On the outside of a robot's shoulder, ten M8 screws hold a reducer, and they need a removable watertight cover. The machined seat round them is 117 mm across and sunk about 2 mm into the casting, with an 80 mm hole in its middle. Measured from that seat, the screw heads stand out 3.1 mm, and they lie within a 73 mm circle. Four M4 threads are ready on a 102 mm circle, at 45° to the vertical. The arm works in coolant spray and has to pass IP67. The cover carries no load beyond knocks and hosing, but it should be low and smooth, so that swarf doesn't lodge on it. Plan for 400 a year.

A round cover with a round seal is quickest to turn, so it comes from 6061-T6 bar and is painted. It is 116 mm in diameter and only 6 mm thick.

A recess of 78 mm diameter and 3.6 mm depth clears the M8 heads by 0.5 mm and leaves 2.4 mm of metal over them. The outer face is flat over the screws and slopes down all round to a rim that stands about 1 mm above the casting, so swarf finds no high edge to lodge on.

The seal is a 1.5 mm O-ring in a groove on an 89 mm circle, between the hole and the screws, so the screw holes stay outside the sealed space. The groove is 1.15 mm deep. The lid is drawn down metal to metal, and the ring is squeezed by 0.35 mm however hard the screws are tightened. The four button screws sit on 3 mm of metal in pockets that are open to the rim. The lower two drain there. The upper two open upward and drain only over the lid's face, so some swarf can lodge round their heads until it is hosed off. There the lid as drawn misses the brief. In place of each of these two pockets, a straight step must be milled right across the rim, down to the same 3 mm, square to the screw's radius and 44 mm from the lid's middle. It falls at 45° to the open rim, passes 3.2 mm below the screw head and leaves 1.85 mm of metal over the O-ring's groove.

The part in CadQuery (millimetres):

```python
"""Shoulder lid."""

import cadquery as cq

GROOVE_W = 2
GROOVE_H = 1.15
SCREW_CLEAR = 4.5
REDUCER_OUT = 80
LID_D = 116
LID_T = 6
LID_RECESS = 3.6
LID_PCD = 102
LID_CORD = REDUCER_OUT + 9
NOTCH_D = 9
NOTCH_L = 14

outside = [(LID_D - 1, 0), (LID_D, 0.5), (LID_D, 3), (LID_D - 4, 4.5), (LID_D - 40, LID_T)]
bore = [(REDUCER_OUT, 0), (REDUCER_OUT - 2, 1), (REDUCER_OUT - 2, LID_RECESS), (0, LID_RECESS), (0, LID_T)]

lid = (
    cq.Workplane("XZ")
    .polyline([(d / 2, z) for d, z in outside + bore[::-1]])
    .close()
    .revolve(360, (0, 0, 0), (0, 1, 0))
)

# An O-ring's groove in the underside
groove = (
    cq.Workplane("XY")
    .circle((LID_CORD + GROOVE_W) / 2)
    .circle((LID_CORD - GROOVE_W) / 2)
    .extrude(GROOVE_H)
)

screws = (
    cq.Workplane("XY")
    .polarArray(LID_PCD / 2, 45, 360, 4)
    .circle(SCREW_CLEAR / 2)
    .extrude(3.5)
)

# Pockets round the screws, open toward the rim
notches = (
    cq.Workplane("XY")
    .workplane(offset=3)
    .polarArray((LID_PCD + NOTCH_L) / 2, 45, 360, 4)
    .slot2D(NOTCH_L + NOTCH_D, NOTCH_D)
    .extrude(4)
)

result = lid.cut(groove).cut(screws).cut(notches)
```
